This deck lies over the batteries of a service robot and carries the power circuit, which must be reached through two hatches. Datum: centre of its underside.

- Four pillars, 112 mm to each side, ahead and behind, clamp it with M8 bolts.
- Rear hatch: opening 280 mm wide, from the datum down to 114 mm below. Behind it go a 35 mm rail (two M4 screws 74 mm apart) and two circuit boards of 76 x 66 mm (M3 screws on 66 x 56), under 1 kg in all.
- Front hatch: the same opening. Two battery sockets (body 16 x 8.5 mm, M3 screws 24 mm apart) go there, beside the batteries. A hand pulls each plug with up to 60 N.
- Batteries and terminals: 100 mm to each side, tops 6 mm down; their end stops reach 194.5 mm behind.
- M6 socket screws 190 mm to each side and 36 mm behind, just below, need a key from above.
- Three cable passages with 20 mm bushings.
- 300 a year.

Everything here wants to face a hatch, so I bend the deck's own sheet down at both ends and screw the parts to it. It is 4 mm aluminium 5052-H32, which bends cleanly and is thick enough to tap M3 and M4, so no nuts are needed behind.

The deck is 380 x 300 mm. At the back an apron 264 mm wide hangs 82 mm down, inside the hatch's opening. Its inner face is 198 mm behind the datum, 3.5 mm clear of the battery stops. Rail in the middle, a board on each side.

At the front a 38 mm tab carries the two sockets, one above the other. It starts 102 mm from the centreline, so the batteries slide past. Pulling the lower plug with 60 N bends it to about 30 MPa at the upper cut-out, far below yield.

Two 6.6 mm half-holes in the side edges let a 5 mm key down to the screws.

CAD program (build123d, mm):

```python
"""Middle deck."""

from build123d import *

SIDES = (1, -1)  # left, right
CLEAR = {3: 3.4, 4: 4.5, 5: 5.5, 6: 6.6, 8: 9}  # clearance holes, ISO 273
BEND_R = {2: 2, 3: 4, 4: 4}  # inside radius for each sheet thickness
RIM_Z = 20
PILLAR_GRID = (224, 224)
LOWER_PILLAR = 165
MIDDLE_DECK, MIDDLE_T = (380, 300, 50), 4
APRON_Y, APRON_W, APRON_Z = 202, 264, 103  # the deck is bent down behind the rear hatch, for switchgear and drivers
TAB_X, TAB_Y, TAB_W, TAB_Z = 121, -170, 38, 132  # and behind the front hatch, for the batteries' sockets
INLET = (16, 8.5, 10)
INLET_SCREWS = 24
INLET_Z = (163, 143)
RAIL_Z = 130
RAIL_SCREWS = 74
GROMMET_HOLE = 20
DECK_BUSHINGS = [(122, 30), (-122, 30), (140, -105)]  # left and right signal leads, battery leads
MOTOR_X = 156
SWING_T = 4
SWING_INSIDE = 60
POST_Y = 36
BOARD_EDGE = 5
DRIVER_BOARD, DRIVER_AT = (76, 66), (88, 139)
MIDDLE_Z = RIM_Z + LOWER_PILLAR
SWING_W = SWING_INSIDE + 2 * SWING_T
SWING_X = MOTOR_X + SWING_W / 2
FRONT = (0, -1, 0)
BACK = (0, 1, 0)


def seat(at, way, x=None):
    """A place at a point, with its Z along way."""
    return Plane(at, x_dir=x, z_dir=way).location


def corners(w, h, x=0, y=0):
    return [(x + i * w / 2, y + j * h / 2) for j in (-1, 1) for i in (-1, 1)]


def board_screws(size, at=(0, 0)):
    return corners(size[0] - 2 * BOARD_EDGE, size[1] - 2 * BOARD_EDGE, *at)


def within(places, *inner):
    return [p * q for p in places for q in inner]


def spots(points, z=0):
    return [Pos(*p, z) for p in points]


def folded(plane, t, *middle):
    """The section of bent sheet along a middle line."""
    with BuildSketch(plane) as section:
        with BuildLine():
            FilletPolyline(*middle, radius=BEND_R[t] + t / 2)
        trace(line_width=t)
    return section.sketch


PILLARS = corners(*PILLAR_GRID)
POSTS = [(s * SWING_X, POST_Y) for s in SIDES]
APRON, TAB = seat((0, APRON_Y, 0), BACK, (-1, 0, 0)), seat((TAB_X, TAB_Y, 0), FRONT, (1, 0, 0))  # outer faces, with Y upward
RAIL_HOLES = [(s * RAIL_SCREWS / 2, RAIL_Z) for s in SIDES]
DRIVERS = [(-s * DRIVER_AT[0], DRIVER_AT[1]) for s in SIDES]
DRIVER_HOLES = [p for at in DRIVERS for p in board_screws(DRIVER_BOARD, at)]
INLET_HOLES = [(s * INLET_SCREWS / 2, z) for z in INLET_Z for s in SIDES]


def plate(outline, t, holes):
    """Flat plate with groups of round holes: (diameter, centres)."""
    with BuildPart() as piece:
        with BuildSketch():
            add(outline)
            for d, spots in holes:
                with Locations(*spots):
                    Circle(d / 2, mode=Mode.SUBTRACT)
        extrude(amount=t)
    return piece.part


def rounded(w, h, r):
    with BuildSketch() as outline:
        RectangleRounded(w, h, r)
    return outline.sketch


t, low = MIDDLE_T, Pos(0, 0, -MIDDLE_Z)
with BuildPart() as deck:
    add(plate(rounded(*MIDDLE_DECK), t, [(CLEAR[8], PILLARS), (CLEAR[6], POSTS), (GROMMET_HOLE, DECK_BUSHINGS)]))
    for e, x, y, w, z in ((-1, TAB_X, TAB_Y, TAB_W, TAB_Z), (1, 0, APRON_Y, APRON_W, APRON_Z)):
        extrude(folded(Plane.YZ.offset(x), t, (e * (MIDDLE_DECK[1] / 2 - t), t / 2), (y - e * t / 2, t / 2), (y - e * t / 2, z - MIDDLE_Z)), w / 2, both=True)
    for face, points, d in ((APRON, RAIL_HOLES, 4), (APRON, DRIVER_HOLES, 3), (TAB, INLET_HOLES, 3)):
        with Locations(*within([low * face], *spots(points))):
            Hole(d / 2, t)
    with BuildSketch(Plane(low * TAB)):
        with Locations(*[(0, z) for z in INLET_Z]):
            RectangleRounded(INLET[0] + 0.6, INLET[1] + 0.6, 1)
    extrude(amount=-t, mode=Mode.SUBTRACT)

result = deck.part
```
